We need a seat for the lower end of a suspension spring in a small wheeled robot, 200 a year. The spring has 22 mm outside diameter and 2.5 mm wire. Its upper end is fixed, round a 16 mm guide that hangs 30 mm down inside it.

The seat sits on the end of an upright M8 set screw in the wheel's arm. Turning the screw from below raises the seat by up to 22 mm, and the screw enters the seat by 10 mm. The arm tilts between −6 and +3.5 degrees, and the seat with it. At its shortest the spring is 53 mm long and presses with 230 N.

At its lowest the seat stands in a floor opening whose nearest edge is 13 mm from the screw's axis. Indoor use, some floor damp. The spring must not walk off.

A round piece with one thread comes straight off the lathe, so I turn it from free-cutting steel and zinc-plate it against damp.

The flange is 23 mm across, which carries the whole 22 mm coil and stays 1.5 mm clear of the floor's edge. At 3 mm thick it is stiff enough for 230 N, as the coil bears close to the spigot.

The spigot is 16 mm across in the spring's 17 mm bore: half a millimetre a side, so the coil can't wander when the arm tilts. It is 12 mm high. At the spring's shortest, 53 − 30 − 12 = 11 mm remains to the guide above. A 1 mm chamfer at its top leads the spring on.

The M8 thread goes right through all 15 mm, so it can be tapped without a blind end. The screw fills 10 mm of it, eight turns, and is locked there with thread locker.

The model, in build123d:

```python
"""Spring cup."""

import math
from collections import namedtuple
from functools import cache
from build123d import *

PITCH = {2: 0.4, 2.5: 0.45, 3: 0.5, 4: 0.7, 5: 0.8, 6: 1, 8: 1.25}
TAP_DRILL = {2: 1.6, 2.5: 2.05, 3: 2.5, 4: 3.3, 5: 4.2, 6: 5, 8: 6.8}
SPRING_CUP = (23, 3, 16, 12)
PRELOAD_SCREW = (8, 45)


def tan(degrees):
    return math.tan(math.radians(degrees))


def outline(points, plane=Plane.XY):
    """A sketch through corners (x, y) or (x, y, radius)."""
    with BuildSketch() as sketch:
        Polygon(*[p[:2] for p in points], align=None)
        for x, y, r in (p for p in points if len(p) > 2 and p[2]):
            fillet(sketch.vertices().sort_by_distance((x, y, 0))[0], r)
    return plane * sketch.sketch.face()


def lathe(profile, at=Location(), mode=Mode.ADD, arc=360):
    """Revolves a profile of (radius, z) about the z axis of at."""
    revolve(at * outline(profile, Plane.XZ), Axis.Z.located(at), arc, mode=mode)


def broken(profile):
    """A profile whose corners (r, z, size) are chamfered."""
    out = []
    for k, p in enumerate(profile):
        if len(p) == 2:
            out.append(p)
            continue
        for q in (profile[k - 1], profile[(k + 1) % len(profile)]):
            t = p[2] / math.dist(p[:2], q[:2])
            out.append((p[0] + t * (q[0] - p[0]), p[1] + t * (q[1] - p[1])))
    return out


UP = (0, 0, 1)
Bore = namedtuple("Bore", "at along d depth kind through sink counter", defaults=("clear", True, 0, None))


def bore_profile(hole):
    r, end = hole.d / 2, hole.depth + 0.2 * hole.through
    if hole.sink:
        mouth = [(hole.sink / 2, -1.5), (hole.sink / 2, 0), (r, hole.sink / 2 - r)]
    elif hole.counter:
        mouth = [(hole.counter[0] / 2, -0.2), (hole.counter[0] / 2, hole.counter[1]), (r, hole.counter[1])]
    else:
        mouth = [(r, -0.2)]
    if hole.through:
        return [(0, mouth[0][1]), *mouth, (r, end), (0, end)]
    floor = [(r, end)]
    if hole.kind == "tap":
        r, end = TAP_DRILL[hole.d] / 2, end + 2 * PITCH[hole.d]
        floor += [(r, hole.depth), (r, end)]
    return [(0, mouth[0][1]), *mouth, *floor, (0, end + r / tan(59))]


def drill(holes):
    tools = [Solid.revolve(outline(bore_profile(h), Plane.XZ), 360, Axis.Z).moved(Plane(h.at, z_dir=h.along).location) for h in holes]
    add(tools, mode=Mode.SUBTRACT)


def spring_cup_profile():
    across, flange, spigot, high = SPRING_CUP
    return broken([(0, 0), (across / 2, 0, 0.5), (across / 2, flange, 0.5), (spigot / 2, flange), (spigot / 2, flange + high, 1), (0, flange + high)])


def spring_cup_holes():
    return [Bore((0, 0, 0), UP, PRELOAD_SCREW[0], SPRING_CUP[1] + SPRING_CUP[3], "tap")]


@cache
def make_spring_cup():
    """It is locked on the preload screw with high-strength thread locker. The screw has a nylon patch along its thread, which keeps the setting."""
    with BuildPart() as cup:
        lathe(spring_cup_profile())
        drill(spring_cup_holes())
    return cup.part


result = make_spring_cup()
```
